A laser scanner in a tow tractor's bumper must be levelled on the finished vehicle and then stay put. It hangs in a cradle between two brackets, and this is the bracket: two per tractor, 600 a year.

Datums are the scanner's middle plane, the mounting plate's front face and the floor. The cradle's sides are 60 mm from the middle plane. Each has two M5 threads at 215 mm height, 21 and 51 mm in front of the plate. The plate has M6 threads 84 mm from the middle, at 202 and 228 mm. Washers lie under the screws' heads: 15 mm across on the M5, 17 mm across and 3 mm thick on the M6.

The cradle must pitch ±3° about its front screw, and the whole must roll ±1.5° about the middle at 215 mm height. Scanner and cradle weigh 1.8 kg, centred about 50 mm in front of that screw, and floor joints shake them at 3 g. Bolt heads begin 180 mm from the middle. Keep above 187 mm, out of the scanner's view, and at most 65 mm in front of the plate.

Pitch and roll turn about axes at right angles, so each gets its own face of an angle. It is 4 mm S235, laser-cut with its slots and folded once.

The leg beside the cradle has a 5.5 mm pivot hole and, 30 mm behind it, an upright slot 9 × 5.5 mm. A 3° pitch moves the lock screw 1.6 mm; the slot allows 2 mm each way. The flange on the plate has two upright slots, 12 × 8 mm. A 1.5° roll moves them 2.2 mm up or down and 0.3 mm sideways; they allow 3 and 1 mm.

The screws clamp by friction, through washers that bridge the slots: an M6's 10 mm head alone would find only 1 mm of metal on each side. At 3 g each bracket carries 27 N about 50 mm in front of the pivot, so its lock screw must hold some 45 N, little for an M5.

The bracket is 50 mm high, from 190 to 240 mm, and symmetrical about the pivot's height. Turned over, it becomes the one for the other side, so a single part serves both.

The model, in FreeCAD:

```python
"""Scanner bracket."""

import math

import FreeCAD as App
import Part
from FreeCAD import Vector

SIDES = (-1, 1)
CLEARANCE = {3: 3.4, 4: 4.5, 5: 5.5, 6: 6.6, 8: 9, 10: 11, 12: 13.5, 16: 17.5}
SKIRT_Y = -218
BUMPER_BACK_T = 8
CRADLE_HALF = 60
PITCH_Y, PITCH_Z, PITCH_SLOT = (-277, -247), 215, (9, 5.5)  # the pivot screw, and the lock screw in its slot
ANGLE_T, ANGLE_H, ANGLE_FLANGE, ANGLE_TIP, ROLL_SLOT = 4, 50, 100, -288, (12, 8)
ROLL_SCREWS = [(s * 84, PITCH_Z + t * 13) for s in SIDES for t in SIDES]


def slot(centre, across, length, width, depth):
    """An upright slot, its width along the unit vector across, cut from centre along the vector depth."""
    side = across * (width / 2)
    up = Vector(0, 0, (length - width) / 2)
    tip = Vector(0, 0, length / 2)
    a, b = centre - side - up, centre + side - up
    c, d = centre + side + up, centre - side + up
    wire = Part.Wire([
        Part.Arc(a, centre - tip, b).toShape(),
        Part.makeLine(b, c),
        Part.Arc(c, centre + tip, d).toShape(),
        Part.makeLine(d, a),
    ])
    return Part.Face(wire).extrude(depth)


def bent(x, y, x_end, y_end, z, thickness, radius):
    """Draws the section of a bent sheet from its outer corner at x, y, with that inside radius."""
    outer = radius + thickness
    cx, cy = x + outer, y - outer
    k = math.sqrt(0.5)
    p = [Vector(px, py, z) for px, py in [
        (x_end, y), (cx, y), (x, cy), (x, y_end),
        (x + thickness, y_end), (x + thickness, cy), (cx, y - thickness), (x_end, y - thickness),
    ]]
    outer_mid = Vector(cx - outer * k, cy + outer * k, z)
    inner_mid = Vector(cx - radius * k, cy + radius * k, z)
    return Part.Face(Part.Wire([
        Part.makeLine(p[0], p[1]),
        Part.Arc(p[1], outer_mid, p[2]).toShape(),
        Part.makeLine(p[2], p[3]),
        Part.makeLine(p[3], p[4]),
        Part.makeLine(p[4], p[5]),
        Part.Arc(p[5], inner_mid, p[6]).toShape(),
        Part.makeLine(p[6], p[7]),
        Part.makeLine(p[7], p[0]),
    ]))


def make_scanner_bracket():
    """The right one; turned over, it is the left one. The plate's front face is at y = -226, and y runs to the rear."""
    back = SKIRT_Y - BUMPER_BACK_T
    section = bent(CRADLE_HALF, back, ANGLE_FLANGE, ANGLE_TIP, PITCH_Z - ANGLE_H / 2, ANGLE_T, ANGLE_T)
    bracket = section.extrude(Vector(0, 0, ANGLE_H))

    cuts = [slot(Vector(x, back, z), Vector(1, 0, 0), *ROLL_SLOT, Vector(0, -ANGLE_T, 0))
            for x, z in ROLL_SCREWS[2:]]
    cuts.append(slot(Vector(CRADLE_HALF, PITCH_Y[1], PITCH_Z), Vector(0, 1, 0), *PITCH_SLOT, Vector(ANGLE_T, 0, 0)))
    cuts.append(Part.makeCylinder(CLEARANCE[5] / 2, ANGLE_T + 2,
                                  Vector(CRADLE_HALF - 1, PITCH_Y[0], PITCH_Z), Vector(1, 0, 0)))
    return bracket.cut(cuts)


result = make_scanner_bracket()
Part.show(result)
```
